- A hub motor's fixed axle lies in an open-topped slot of a sprung carrier. This part closes the slot and keeps the axle from lifting or turning.
- Datum: the middle of the axle's upper flat.
- Axle: 14 mm round, with flats 12 mm apart, so each flat is 7.2 mm wide.
- Carrier: its top face lies 0.5 mm below the datum, with two M5 threads 13.5 mm to either side of the axle, 14 mm deep.
- Room: 44 mm between two upright walls, across the axle, and 26 mm along it.
- Loads: 5 N m of motor torque, either way. At worst 230 N upward from the floor, 42 mm outboard.
- Wet floors are mopped nearby.
- 4,000 needed a year.

The floor pushes the axle up and out of its slot, so this cap is in the load path and has to clamp, not just cover. The 0.5 mm gap to the carrier makes sure that it bears on the axle's flat first.

I make it a plain plate, 42 × 24 mm, with two 5.5 mm holes 27 mm apart. With 3 kN in each screw, the 7.2 mm flat resists 6,000 × 3.6 = 21.6 N m before the axle can rock, against 5 N m from the motor.

That clamping bends the cap. The moment in its middle is about 3,000 × 11.7 = 35 N m. At 8 mm thick the section modulus is 256 mm³, so the stress is 137 MPa, against 235 MPa for S235 steel. At 6 mm it would be 244 MPa and the cap would yield.

It is laser cut, drilled, tumbled and zinc plated against damp. The corners have a 3 mm radius.

CAD program (FreeCAD, mm):

```python
"""Axle cap."""

import FreeCAD as App
import Part
from FreeCAD import Vector

CAP_SIZE = (24, 42)
CAP_T = 8
CAP_PITCH = 27
CLEAR = {2.5: 2.9, 3: 3.4, 4: 4.5, 5: 5.5, 6: 6.6}  # ISO 273 clearance holes


def holes(plate, places, d):
    """Round holes in the plate at hand."""
    tools = [Part.makeCylinder(d / 2, CAP_T + 2, Vector(x, y, -1)) for x, y in places]
    return plate.cut(tools)


CAP_SCREWS = [(0, -CAP_PITCH / 2), (0, CAP_PITCH / 2)]

cap = Part.makeBox(*CAP_SIZE, CAP_T, Vector(-CAP_SIZE[0] / 2, -CAP_SIZE[1] / 2, 0))
cap = cap.makeFillet(3, [e for e in cap.Edges if e.BoundBox.ZLength > CAP_T / 2])
cap = holes(cap, CAP_SCREWS, CLEAR[5])

result = cap
Part.show(result)
```
